A landing platform for a small quadcopter runs out of a robot on two ball slides. Its box-shaped carriage needs two side walls, which join the slides to the platform.

- Datum: the slide's centre line, y from its middle.
- Slide: 45 mm high, M4 holes at y −81, 0 and 81, fixed with nuts.
- End walls: 8 mm thick, centred at y ±151, with M4 threads in their edges at heights 35 and 91.
- The platform rests at height 105. The robot's base plate lies at −37 and must not be touched.
- Moving weight, aircraft included: about 7 kg, shared by two sides. Travel is 150 mm.
- One shape for left and right; four pieces a year.

Each wall carries about 7 × 9.81 / 2 = 34 N, so stress does not size it. A flat sheet that is easy to handle and keeps the box square is enough: 3 mm 5052-H32, laser-cut, chamfered and powder-coated.

It is 134 mm high, from 29 below the slide's centre line up to the platform, and clears the base plate by 8 mm. At 314 mm long it runs 2 mm past each end wall, which puts 6 mm between the screw centres and the edge.

Three 4.5 mm holes take the slide and four take the end walls. Two long windows lighten the wall. They start 45 mm above the slide's centre line, so the sheet behind the slide stays whole. Two 4 mm holes lie between slide and windows. With no bends or countersinks, the same piece fits left or right.

The part in FreeCAD (millimetres):

```python
"""Stage side. x runs along the slide from its middle (the brief's y); y is the height above the floor, with the slide's centre line at 393."""

import FreeCAD as App
import Part
from FreeCAD import Vector

CLEAR = {2: 2.4, 2.5: 2.9, 3: 3.4, 4: 4.5, 5: 5.5, 6: 6.6, 8: 9, 10: 11}  # clearance holes
STAGE_Y = (68, 378)
STAGE_Z = (364, 498)
STAGE_SIDE_T = 3
STAGE_END_T = 8
STAGE_SCREW_Z = (428, 484)
SLIDE_Z = 393
SLIDE_INNER_HOLES = (-81, 0, 81)


def grid(xs, ys):
    return [(x, y) for x in xs for y in ys]


def both(v):
    return (-v, v)


def window(x0, x1, y0, y1, t, r=3):
    """A block of thickness t on z = 0 with its upright edges rounded."""
    block = Part.makeBox(x1 - x0, y1 - y0, t, Vector(x0, y0, 0))
    return block.makeFillet(r, [e for e in block.Edges if e.BoundBox.ZLength > t / 2])


def flat(plate, t, cuts=(), holes=()):
    """A plate less its windows and its holes, which are (diameter, centres)."""
    tools = list(cuts)
    for d, centres in holes:
        for x, y in centres:
            tools.append(Part.makeCylinder(d / 2, t, Vector(x, y, 0)))
    return plate.cut(tools)


STAGE_L = STAGE_Y[1] - STAGE_Y[0]
STAGE_END_AT = (STAGE_L - STAGE_END_T) / 2
STAGE_SIDE_SCREWS = grid(both(STAGE_END_AT), STAGE_SCREW_Z)

half = STAGE_L / 2 + 2
side = flat(
    window(-half, half, *STAGE_Z, STAGE_SIDE_T, 2),
    STAGE_SIDE_T,
    [window(-135, -45, 438, 466, STAGE_SIDE_T, 3), window(-25, 135, 438, 470, STAGE_SIDE_T, 3)],
    [(CLEAR[4], STAGE_SIDE_SCREWS + [(y, SLIDE_Z) for y in SLIDE_INNER_HOLES]), (4, [(y, 424) for y in both(15)])],
)

result = side
Part.show(result)
```
